Behind the rear bearing of a servo motor a wave washer supplies the preload, and this part sets it to about 100 N whatever the lengths of the other parts add up to, within 1 mm either way. With the rear face of the bearing's outer ring (32 mm) as datum, the washer lies at 0 (25.5 x 31.5 x 0.5 mm, 2.5 high when free, 139 N/mm), a 35 mm bore runs from 0.5 to 6.5, threaded M35 x 1 from 2 on, and a 37 mm recess continues to the encoder at 11.5. A shaft washer 17 mm across turns in the middle; it is hot there, up to 120 °C, and 12,000 motors a year need one each.

A threaded ring gives a fine setting without measuring. It is turned in until it touches the washer, then three quarters of a turn more. With 1 mm pitch that is 0.75 × 139 = 104 N. Threadlocker then holds it.

It is turned from free-cutting steel tube and zinc-plated. The threaded part is 4.75 mm long and ends level with the recess's floor in its middle position. From there it can move more than 1 mm either way.

A nose 25 mm across and 1 mm long centres the wave washer, whose bore is 25.5. The 21.5 mm bore clears the turning shaft washer by 2.25 mm all round.

Two blind holes, 2.6 mm wide on a 28.4 mm circle, take a pin spanner. Nothing then stands out toward the encoder.

The model, in OpenSCAD:

```openscad
// Bearing retainer. Sets the preload: a pin spanner turns it in until it meets the wave washer, and three quarters of a turn more.
// Its thread has 1.2 to spare either way, and so takes up whatever the stack, the bells and the shaft stray in length.
// Here z = 0 is the shoulder that presses on the wave washer, 1.75 behind the bearing's outer ring once set; +Z points to the encoder.

$fn = 96;
eps = 0.01;

REAR_L = 25;
SEAT_H = 2;
RECESS_DEPTH = 5;
REAR_TOP = REAR_L + SEAT_H;
REAR_BEARING = [12, 32, 10];  // 6201
REAR_BEARING_AT = 5.5;
WAVE_D = [25.5, 31.5];
WAVE_H = 1.75;
RETAINER_D = 35;
RETAINER_BORE = 21.5;
RETAINER_EDGE = 0.6;
RETAINER_AT = REAR_BEARING_AT + REAR_BEARING[2] + WAVE_H;
RETAINER_L = REAR_TOP - RECESS_DEPTH - RETAINER_AT;
RETAINER_NOSE = [WAVE_D[0] - 0.5, 1];  // diameter and length; it centres the wave washer
PIN_HOLE_D = 2.6;
PIN_HOLE_PCD = 28.4;
PIN_HOLE_DEPTH = 2.2;

// What a drill leaves below z = 0.
module blind_hole(d, depth) {
    rotate_extrude()
        polygon([[0, eps], [d / 2, eps], [d / 2, -depth], [0, -depth - 0.3 * d]]);
}

RETAINER_RIM = [  // r, z from the nose to the face; the wave washer bears at z = 0
    [RETAINER_NOSE[0] / 2 - 0.3, -RETAINER_NOSE[1]],
    [RETAINER_NOSE[0] / 2, 0.3 - RETAINER_NOSE[1]],
    [RETAINER_NOSE[0] / 2, 0],
    [RETAINER_D / 2 - RETAINER_EDGE, 0],
    [RETAINER_D / 2, RETAINER_EDGE],
    [RETAINER_D / 2, RETAINER_L - RETAINER_EDGE],
    [RETAINER_D / 2 - RETAINER_EDGE, RETAINER_L]
];

module retainer() {
    difference() {
        rotate_extrude()
            polygon(concat(RETAINER_RIM, [
                [RETAINER_BORE / 2, RETAINER_L],
                [RETAINER_BORE / 2, -RETAINER_NOSE[1]]
            ]));
        for (a = [0, 180])
            rotate([0, 0, a])
                translate([PIN_HOLE_PCD / 2, 0, RETAINER_L])
                    blind_hole(PIN_HOLE_D, PIN_HOLE_DEPTH);
    }
}

retainer();
```
